It joins a drone's tilting camera to the four soft dampers that keep rotor shake out of the picture.

Origin: middle of the tilt axis; x sideways, y up, z forward, in mm.
- Camera yoke: round barrel, 20.6 across, ending at z −28, with an 18.2 bore. Two 1.4 screws from behind at (±12.2, 0). A rib 1.2 wide at the top of the bore sets the angle.
- Dampers: at x ±10, z −40.5 and −20. Their grooves are 5.4 across and hold a plate 1.4 thick with its top at y 19.7.
- The camera's ribbon and servo lead pass through the barrel and out behind.
- The body's nose floor has its top at y 16.4, and is solid from z −15 to −10. A screw post 4 across stands on it at x 0, z −12.4, and rises past the shelf's height. The camera may drop only 2 mm before something solid stops it.
- Load: 13 g of camera, with 13 N in a boxed drop.

60,000 a year.

The barrel lies low and the dampers high, so the hanger is a hollow neck with a shelf on top. It is one ABS moulding.

The neck is 7.5 mm long, open to the rear, with 1.2 mm walls. It follows the barrel's width below and narrows to 14.4 mm under the shelf. A short 18 mm spigot centres it in the bore, and a slot in the spigot takes the rib, so it goes on at one angle only. Flat ears carry the two screws, and the open middle passes the leads.

The shelf has four 5.4 mm holes with at least 1.2 mm of rim, and is about 1.3 mm thick there, to enter the dampers' 1.4 mm grooves. Two tongues run forward from it to z −10, 2 mm above the nose floor. In a drop they land on the floor before the dampers can pull out.

The neck is drawn along the barrel, and a slide from above forms the shelf and its holes.

CAD program (CadQuery, mm):

```python
"""Hanger."""

import math
import cadquery as cq

STIFF = 1.1
SHELL = 1.2
DRAFT = 0.7  # degrees
SLOPE = math.tan(math.radians(DRAFT))
SMALL = dict(d=1.4, pilot=1.1, clear=1.6, well=3.0, boss=3.1)  # the 1.4 screw and its holes
TILT_X = 85  # the tilt axis in the drone's own axes, x forward and y left; NOSE_SLOT, SHELF_STOP and DAMPERS are in them too
NOSE_SLOT = (75, 77, 12.5)
BARREL_R, BARREL_REAR, HANGER_REAR = 10.3, -28, -35.5
ROD_Y = 12.2
BARREL_KEY = 1.2  # a rib in the barrel clocks the hanger
SHELF_LOW, SHELF_TOP = 18.3, 19.7  # the hanger's shelf over the tilt axis
SHELF_STOP = (NOSE_SLOT[0], 6.5)  # tip x and inner y of its two tongues, which lie 2 over the nose floor and stop the camera before a damper can pull out
DAMPERS = [(x, y) for x in (44.5, 65) for y in (-10, 10)]
DAMPER_D = 5.4
SHELF_RIM = 1.2


def outline(corners, z=0, inset=0):
    """A closed wire at height z through counterclockwise corners (x, y, radius), moved inward by inset."""
    points = [cq.Vector(x, y, z) for x, y, _ in corners]
    bends = []
    for before, here, after, corner in zip(points[-1:] + points, points, points[1:] + points[:1], corners):
        come, go = (here - before).normalized(), (after - here).normalized()
        half_turn = math.atan2(come.cross(go).z, come.dot(go)) / 2
        inward = cq.Vector(0, 0, 1).cross(come + go).normalized()
        tip = here + inward * (inset / math.cos(half_turn))
        if corner[2]:
            r = math.copysign(corner[2], half_turn) - inset
            reach = r * math.tan(half_turn)
            bends.append((tip - come * reach, tip + inward * (r / math.cos(half_turn) - r), tip + go * reach))
        else:
            bends.append((tip,))
    edges = []
    for bend, following in zip(bends, bends[1:] + bends[:1]):
        if len(bend) == 3:
            edges.append(cq.Edge.makeThreePointArc(*bend))
        edges.append(cq.Edge.makeLine(bend[-1], following[0]))
    return cq.Wire.assembleEdges(edges)


def drafted(corners, z0, z1, inset=0):
    """An outline extruded from z0 with draft, so that it narrows toward z1."""
    wires = [outline(corners, z0, inset), outline(corners, z1, inset + SLOPE * abs(z1 - z0))]
    return cq.Workplane(obj=cq.Solid.makeLoft(wires, True))


def hanger_plan():
    return [
        (-BARREL_R, -BARREL_R, BARREL_R - 0.1),
        (BARREL_R, -BARREL_R, BARREL_R - 0.1),
        (BARREL_R, 5, 8),
        (7.2, 13, 8),
        (7.2, SHELF_LOW + 0.9, 0),
        (-7.2, SHELF_LOW + 0.9, 0),
        (-7.2, 13, 8),
        (-BARREL_R, 5, 8),
    ]


def make_shelf():
    """The shelf with its two tongues."""
    reach = DAMPER_D / 2 + SHELF_RIM
    rear, tip = DAMPERS[0][0] - TILT_X - reach, SHELF_STOP[0] - TILT_X
    half, front, inner = DAMPERS[1][1] + reach, DAMPERS[2][0] - TILT_X + reach, SHELF_STOP[1]
    profile = [
        (rear, SHELF_LOW + 0.15),
        (BARREL_REAR, SHELF_LOW),
        (tip, SHELF_LOW + 0.2),
        (tip, SHELF_TOP),
        (rear, SHELF_TOP),
    ]
    notch = (
        cq.Workplane("XY", origin=(0, SHELF_TOP, front))
        .box(2 * inner, 4, tip - front + 1, centered=(True, True, False))
        .edges("|Y and <Z")
        .fillet(2)
    )
    return (
        cq.Workplane("ZY", origin=(half, 0, 0))
        .polyline(profile)
        .close()
        .extrude(2 * half)
        .cut(notch)
        .edges("|Y and <Z")
        .fillet(reach)
        .edges("|Y and >Z")
        .fillet(1.5)
    )


def make_hanger():
    """x runs along the tilt axis, y up, z forward."""
    ears = (
        cq.Workplane("XY", origin=(0, 0, BARREL_REAR - SHELL))
        .box(2 * (ROD_Y + 2.3), 4.6, SHELL, centered=(True, True, False))
        .edges("|Z")
        .fillet(2.2)
    )
    rear_face = cq.Workplane("XY", origin=(0, 0, BARREL_REAR))
    pilot = rear_face.circle(BARREL_R - STIFF - 0.2).extrude(1.2)  # pilot in the barrel
    key = rear_face.box(BARREL_KEY + 0.1, BARREL_R, 2, centered=(True, False, False))
    cavity = drafted(hanger_plan(), HANGER_REAR - 1, BARREL_REAR - SHELL, SHELL)

    below = cq.Workplane("XY", origin=(0, 0, BARREL_REAR - 2))
    bore = below.circle(BARREL_R - STIFF - SHELL - 0.2).extrude(4)
    screws = below.pushPoints([(-ROD_Y, 0), (ROD_Y, 0)]).circle(SMALL["clear"] / 2).extrude(2)
    dampers = (
        cq.Workplane("XZ", origin=(0, SHELF_LOW - 0.5, 0))
        .pushPoints([(y, x - TILT_X) for x, y in DAMPERS])
        .circle(DAMPER_D / 2)
        .extrude(-3)
    )
    return (
        drafted(hanger_plan(), BARREL_REAR, HANGER_REAR)
        .union(ears)
        .union(pilot)
        .cut(key)
        .cut(cavity)
        .union(make_shelf())
        .cut(bore)
        .cut(screws)
        .cut(dampers)
    )


result = make_hanger()
```
